- Front cover of a humanoid's torso, over computers and 50 V switchgear. It must not feed a fire.
- Datum: the middle between the shoulders; y backward, z up. A back cover meets it at y = 0, down to z = −165; below that both are open at the sides for the waist cranks. The lower edge in front is at z = −229.
- Frame plate: face at y = −46, M4 threads at x = ±79, z = −9 and −103; x = ±111, z = −113.
- Shoulders turn about x and sweep 97 mm across, from x = ±154 outward.
- Camera: 90 × 25 mm, front at y = −103, z = −9; it looks forward.
- Computers reach y = −82. Fans at x = ±112, z = −28 need air.
- Waist cranks swing at x = ±73 to 83, 65 mm round z = −220.
- Neck: 62 mm across. A separate collar fills the top front. In the front face it is 108 mm wide at its lower edge, z = 16, and wider above; it narrows backward by 3° a side.
- 200 a year, silver, removable from the front; short-run tooling only.

This is one of the robot's largest covers, and a moulded one in V0 PC-ABS is light, even and slow to burn. At this size a short-run mould is worth its money. The mould opens forward, and everything follows from that.

The wall is 2.5 mm. The sides lean inward from the seam, and rims have 3° where the mould's halves shut on each other. The shoulder openings are 106 mm, 4.5 mm clear of the moving shoulder, inside a raised rim of 118 mm. Arches at the lower edge free the waist cranks.

Six hollow towers reach back to the frame plate. Their wells open to the front, so the screws are driven from there. The roots of the free-standing towers are rounded by 1.3 mm.

An 88 × 16 mm slot lets the camera look out, and a scoop under it keeps the shell out of its view. Three vents on each side feed the fans. The notch for the collar leaves a seam of 0.4 mm.

The part in CadQuery (millimetres):

```python
"""Chest shell."""

import math
import cadquery as cq

WALL = 2.5  # covers
SEAM = 0.4  # between covers
ROOT = 1.3  # radius of their inside corners
DRAFT = math.tan(math.radians(1))  # sides and rims of the moulded covers lean by this
SHUT_OFF = math.tan(math.radians(3))  # and by this where the mould's halves close on each other beside them
HOLE, COUNTERBORE = 4.5, 7.5  # for M4 cap screws
Z = cq.Vector(0, 0, 1)


def both(half):
    """A whole outline from its +x half."""
    return [*half, *((-p[0], *p[1:]) for p in reversed(half) if p[0])]


def corner_arcs(corners, z=0):
    points, arcs = [cq.Vector(c[0], c[1], z) for c in corners], []
    for k, (p, corner) in enumerate(zip(points, corners)):
        radius = corner[2] if len(corner) > 2 else 0
        a, b = (points[k - 1] - p).normalized(), (points[(k + 1) % len(points)] - p).normalized()
        half = math.acos(max(-1, min(1, a.dot(b)))) / 2
        run = radius / math.tan(half)
        arcs.append((p + a * run, p + (a + b).normalized() * (radius / math.sin(half) - radius), p + b * run) if radius else (p,))
    return arcs


def outline(plane, corners):
    """A polygon of corners (u, v) or (u, v, radius), drawn on a workplane."""
    arcs = [[(p.x, p.y) for p in arc] for arc in corner_arcs(corners)]
    sketch = plane.moveTo(*arcs[0][-1])
    for arc in arcs[1:] + arcs[:1]:
        sketch = sketch.lineTo(*arc[0])
        if len(arc) == 3:
            sketch = sketch.threePointArc(arc[1], arc[2])
    return sketch.close()


def along_x(corners, x0, x1):
    """Extrudes an outline in y and z."""
    return outline(cq.Workplane("YZ", origin=(x0, 0, 0)), corners).extrude(x1 - x0)


def along_y(corners, y0, y1):
    """Extrudes an outline in x and z."""
    return outline(cq.Workplane("XZ", origin=(0, y1, 0)), corners).extrude(y1 - y0)


def along_z(corners, z0, z1):
    """Extrudes an outline in x and y."""
    return outline(cq.Workplane("XY", origin=(0, 0, z0)), corners).extrude(z1 - z0)


def discs(d, x0, x1):
    """A disc on each side, from x0 out to x1."""
    right = cq.Workplane("YZ", origin=(x0, 0, 0)).circle(d / 2).extrude(x1 - x0)
    left = cq.Workplane("YZ", origin=(-x1, 0, 0)).circle(d / 2).extrude(x1 - x0)
    return right.union(left)


def skin(rows, corners, wall=0, steps=24):
    """A smooth solid along z through rows (z, sizes...); corners(sizes...) gives each section, anticlockwise. With wall: the room inside."""
    rates = [[(v - u) / (b[0] - a[0]) for u, v in zip(a, b)] for a, b in zip(rows, rows[1:])]
    slopes = [rates[0], *([2 * p * q / (p + q) if p * q > 0 else 0 for p, q in zip(a, b)] for a, b in zip(rates, rates[1:])), rates[-1]]

    def section(z):
        k = max([0] + [i for i in range(len(rates)) if rows[i][0] <= z])
        h = rows[k + 1][0] - rows[k][0]
        t = (z - rows[k][0]) / h
        return corners(*[(1 + 2 * t) * (1 - t) ** 2 * a + t * (1 - t) ** 2 * h * p + t * t * (3 - 2 * t) * b + t * t * (t - 1) * h * q for a, b, p, q in zip(rows[k], rows[k + 1], slopes[k], slopes[k + 1])][1:])

    def inset(z):
        here, above, sides = section(z), section(z + 0.1), []
        for k in range(len(here)):
            a, b, a2, b2 = (cq.Vector(*s[i][:2]) for s in (here, above) for i in (k - 1, k))
            inward = Z.cross(b - a).normalized()
            depth = wall * math.hypot(1, (a2 + b2 - a - b).dot(inward) / 0.2)
            sides.append((inward, inward.dot(a) + depth, depth))
        return [((c * m.y - d * n.y) / n.cross(m).z, (d * n.x - c * m.x) / n.cross(m).z, max(corner[2] - (s + t) / 2, 1)) for (n, c, s), (m, d, t), corner in zip(sides, sides[1:] + sides[:1], here)]

    heights = [rows[0][0] + (rows[-1][0] - rows[0][0]) * k / 400 for k in range(401)]
    run, wires = [0], []
    for a, b in zip(heights, heights[1:]):
        run.append(run[-1] + math.hypot(b - a, max(math.dist(p[:2], q[:2]) for p, q in zip(section(a), section(b)))))
    for k in range(steps + 1):
        z = next((h for h, r in zip(heights, run) if r >= run[-1] * k / steps), heights[-1])
        arcs = corner_arcs(inset(z) if wall else section(z), z)
        wires.append(cq.Wire.assembleEdges([edge for arc, following in zip(arcs, arcs[1:] + arcs[:1]) for edge in (cq.Edge.makeThreePointArc(*arc), cq.Edge.makeLine(arc[-1], following[0]))]))
    return cq.Workplane(obj=cq.Solid.makeLoft(wires))


def grooves(line, width, floor):
    """What to cut from a cover's front for a sunk line (x, z, radius) and its mirror image; floor is the cover's skin, less their depth."""
    right, left = (
        along_y([(side * (x + way * width / 2), z, *r) for way in (-1, 1) for x, z, *r in line[::way]], -120, -30)
        for side in (1, -1))
    return right.union(left).cut(floor)


FRAME_HALF = 42
FRAME_SHEET = 4
FRAME_FACE = FRAME_HALF + FRAME_SHEET
NECK_FLOOR = 60
CAMERA_Z = -9
FLANK_SCREW = (111, -113)
CHEST_SCREWS = both([(79, CAMERA_Z), (79, -103), FLANK_SCREW])  # x, z
GRIP = 3
SEAT_Y = -FRAME_FACE - GRIP  # where the heads bear
TORSO_ROWS = [  # z; x and y of the front corner; x, front and back of the side
    (-232, 65, -97, 88, -72, 64, 66, 86), (-190, 77, -103, 103, -66, 68, 78, 96), (-128, 94, -107, 116, -62, 68, 88, 100), (-86, 103, -108, 145, -58, 60, 94, 101), (-48, 112, -108, 159, -76, 76, 98, 101),
    (0, 104, -106, 160, -84, 84, 96, 101), (35, 90, -95, 160, -75, 75, 84, 94), (62, 72, -73, 158, -52, 52, 70, 74), (76, 60, -56, 130, -35, 35, 58, 56), (86, 44, -43, 72, -26, 26, 44, 43)]
COLLAR_HALF = 53
COLLAR_BOTTOM = 21.5
SHOULDER_OPENING = 106
SIDE_CROWN = 3
TORSO_HEM = -234  # z at y = 0 of the line on which the lower edge rises to the front; the arches cut it off before the seam
SHOULDER_BEZEL = (118, 162)  # diameter, x of its face
FLANK_SEAM = [(70, -212), (86, -160, 80), (101, -117, 80), (119, -80, 40), (146, -59)]


def tapered(d, z0, z1):
    """Moulded pins or posts on the screws' seats that widen from d at z0 toward z1, measured from the seats to the driver."""
    cone = cq.Solid.makeCone(d / 2, d / 2 + (z1 - z0) * DRAFT, z1 - z0)
    return (
        cq.Workplane("XZ", origin=(0, SEAT_Y - z0, 0))
        .pushPoints(CHEST_SCREWS)
        .eachpoint(lambda at: cone.moved(at), True)
    )


def torso_section(front_x, front_y, side_x, side_front, side_back, back_x, back_y):
    return both([(0, front_y - front_x / 22, 6 * front_x), (front_x, front_y, 22), (side_x - SIDE_CROWN, side_front, 16), (side_x, 0, 8), (side_x - SIDE_CROWN, side_back, 16), (back_x, back_y, 30)])


def torso_front(wall=0):
    """The front half, seen from the side; the seam is y = 0."""
    low, top, far = TORSO_HEM, TORSO_ROWS[-1][0] - 1 - wall, 150
    return along_x([(0, low), (-far, low + far * SHUT_OFF), (-far, top - far * DRAFT), (0, top)], -200, 200)


def side_openings():
    """For the shoulders, and arches for the waist cranks."""
    arches = along_x([(-112, -240), (52, -240), (44, -168, 24), (0, -165), (-14, -166, 30)], -170, 170)
    between = along_z(both([(62, 60), (62 + 180 * SHUT_OFF, -120)]), -250, -150)
    neck = along_z([(-33, -33, 32.9), (33, -33, 32.9), (33, 33, 32.9), (-33, 33, 32.9)], NECK_FLOOR, 100)
    return arches.cut(between).union(discs(SHOULDER_OPENING, 120, 170)).union(neck)


def bezels(wall=0):
    """A raised rim round each shoulder's opening, crowned like the side. With wall: the room inside."""
    d, face = SHOULDER_BEZEL[0] - 2 * wall, SHOULDER_BEZEL[1] - wall
    crown = along_z(both([(face - 2, -d / 2 - 1), (face - 0.1, 0), (face - 2, d / 2 + 1)]), -d, d)
    rims = discs(d, face - 12, face).intersect(crown)
    if wall:
        rims = rims.edges().filter(lambda e: e.geomType() != "LINE" and abs(e.Center().x) > face - 3).fillet(ROOT)
    return rims


def collar_zone(grow):
    def plan(y):
        lean = grow + SHUT_OFF * y
        corners = both([(COLLAR_HALF - 4.5 + lean, COLLAR_BOTTOM - lean, 14), (COLLAR_HALF + 4.5 + lean, 100)])
        return outline(cq.Workplane("XZ", origin=(0, -y, 0)), corners).val()

    return cq.Workplane(obj=cq.Solid.makeLoft([plan(0), plan(120)], True))


def scoop(wall):
    """The recess under the chest's camera."""
    sections = [
        outline(cq.Workplane("XY", origin=(0, 0, z)), both([(half + 12 + wall, -118), (half + wall, y + wall)])).val()
        for z, half, y in ((-74, 26, -112.5), (CAMERA_Z - 4, 40, -105.5))]
    return cq.Workplane(obj=cq.Solid.makeLoft(sections, True))


def at_free_tower(edge):
    """Whether a tower that stands free of the side walls meets the wall of the cover's room at this edge."""
    points = [edge.positionAt(t) for t in (0, 0.3, 0.6, 1)]
    return edge.geomType() != "LINE" and any(
        all(math.hypot(p.x - x, p.z - z) < 8 and p.y < SEAT_Y for p in points)
        for x, z in CHEST_SCREWS if abs(x) < FLANK_SCREW[0])


VENTS = ([(116, -44), (138, -40), (135, -50), (114, -56)], [(108, -50), (109, -66), (96, -94), (100, -66)], [(126, -27), (133, -27), (133, -34), (126, -34)])


def make_chest_shell():
    # towers reach in from the cover to what it is screwed to
    room = (
        skin(TORSO_ROWS, torso_section, WALL, 22)
        .union(bezels(WALL))
        .intersect(torso_front(WALL))
        .cut(tapered(COUNTERBORE + 2 * 2, -GRIP, 70))
        .cut(scoop(WALL))
    )
    room = room.edges().filter(at_free_tower).fillet(ROOT)

    chest = (
        skin(TORSO_ROWS, torso_section, 0, 22)
        .union(bezels())
        .intersect(torso_front())
        .cut(room)
        .cut(side_openings())
        .cut(collar_zone(SEAM))
        .cut(scoop(0))
        .cut(grooves(FLANK_SEAM, 2, skin(TORSO_ROWS, torso_section, 0.7, 22)))
    )

    camera = cq.Workplane("XZ", origin=(0, -90, CAMERA_Z)).rect(88, 16).extrude(30).edges("|Y").fillet(7.5)
    chest = chest.cut(camera)
    for side in (-1, 1):
        for vent in VENTS:
            chest = chest.cut(along_y([(side * x, z, 0.6) for x, z in vent], -120, -60))

    return chest.cut(tapered(HOLE, -GRIP - 0.5, 0.1)).cut(tapered(COUNTERBORE, 0, 70))


result = make_chest_shell()
```
